One side of a robot's tilting hand needs a cap that carries the outer ring of its support bearing. From the housing's face, taken as zero with outward positive, the housing has a 104 mm bore 14 mm deep, 24 M6 threads on a 190 mm circle and an outside of 210 mm; the fixed cheek next to it begins at 18 mm. The bearing's outer ring is 85 mm across and lies at 1 to 14 mm. Behind it, a small bearing cup goes in from outside: its 77.8 mm pilot lies at −11 to −7 mm and its 85 mm flange at −7 to −4 mm, and it must be held there. The bearing load reaches 7 kN. To find zero, a sprung pin with a 1 mm tip comes from the cheek, 100 mm from the axis, towards a face at 14 mm. At zero it stands midway between two of the M6 threads. A thousand are built each year.

Ring and cup flange share one diameter, so a single 85 mm bore takes both from outside. It centres the cup by its flange, and ends at a step down to 78 mm on which the flange rests. The cup's pilot has 0.2 mm of play in the step. A groove just in front of the flange takes a flat retaining ring, which fits in the space before the bearing.

The cap moves with the hand, so weight counts, and the ring presses on its seat with only 7,000/(85 × 13) = 6.3 MPa. Aluminium 6061-T6 is enough. It is turned, and the 104 mm pilot leaves a 9.5 mm wall round the bore.

The flange is 208 mm across and 14 mm thick, which leaves 4 mm to the cheek. Nothing may stand out into that gap, so the M6 heads are sunk in 6 mm counterbores with 8 mm of metal under them. A V-shaped notch, 2 mm deep, is milled across the rim at 100 mm. The pin drops into it at zero, and its 45° sides give the gauge a clear lowest point.

CAD program (CadQuery, mm):

```python
"""Swing cap. z = 0 is the inner end of its pilot, so the housing's face, the brief's zero, lies at z = 11; +z points outward."""

import cadquery as cq

SLIP = -0.05
LEAD_IN = 0.5
CLEAR = {6: 6.6}
B61912_D = 85
CUP_CLIP_GROOVE, CUP_CLIP_SLOT = 87, 2.65  # flat-wire ring SB 85

NOTCH_DEPTH, NOTCH_LENGTH, NOTCH_ROOT = 2, 12, 0.1

A5_GAUGE = (100, 0)
SWING_CAP_PILOT = 104

CUP_PILOT = (78, 4)
CUP_FLANGE = 7
EDGE = 1
FACE, LENGTH, DIAMETER = 11, 25, 208

pilot = (SWING_CAP_PILOT + SLIP) / 2
rim = DIAMETER / 2
bore, shoulder = CUP_PILOT[0] / 2, CUP_PILOT[1]
seat = B61912_D / 2
groove = CUP_CLIP_GROOVE / 2

# the half section, in radius and z
outside = [
    (pilot - EDGE, 0),
    (pilot, EDGE),
    (pilot, FACE),
    (rim - EDGE, FACE),
    (rim, FACE + EDGE),
    (rim, LENGTH - EDGE),
    (rim - EDGE, LENGTH),
]
inside = [
    (seat + LEAD_IN, LENGTH),
    (seat, LENGTH - LEAD_IN),
    (seat, CUP_FLANGE + CUP_CLIP_SLOT),
    (groove, CUP_FLANGE + CUP_CLIP_SLOT),
    (groove, CUP_FLANGE),
    (seat, CUP_FLANGE),
    (seat, shoulder),
    (bore + LEAD_IN, shoulder),
    (bore, shoulder - LEAD_IN),
    (bore, LEAD_IN),
    (bore + LEAD_IN, 0),
]

swing_cap = (
    cq.Workplane("XZ")
    .polyline(outside + inside)
    .close()
    .revolve(360, (0, 0, 0), (0, 1, 0))
    .faces(">Z")
    .workplane(origin=(0, 0, LENGTH))
    .polarArray(95, 7.5, 360, 24)
    .cboreHole(CLEAR[6], 11, 6)
)

# The zeroing notch, open at the rim
slot_width = 4 * NOTCH_DEPTH + NOTCH_ROOT
notch = (
    cq.Workplane("XY", origin=(*A5_GAUGE, LENGTH + NOTCH_DEPTH))
    .workplane(invert=True)
    .slot2D(NOTCH_LENGTH + slot_width, slot_width)
    .extrude(2 * NOTCH_DEPTH, taper=45)
)

result = swing_cap.cut(notch)
```
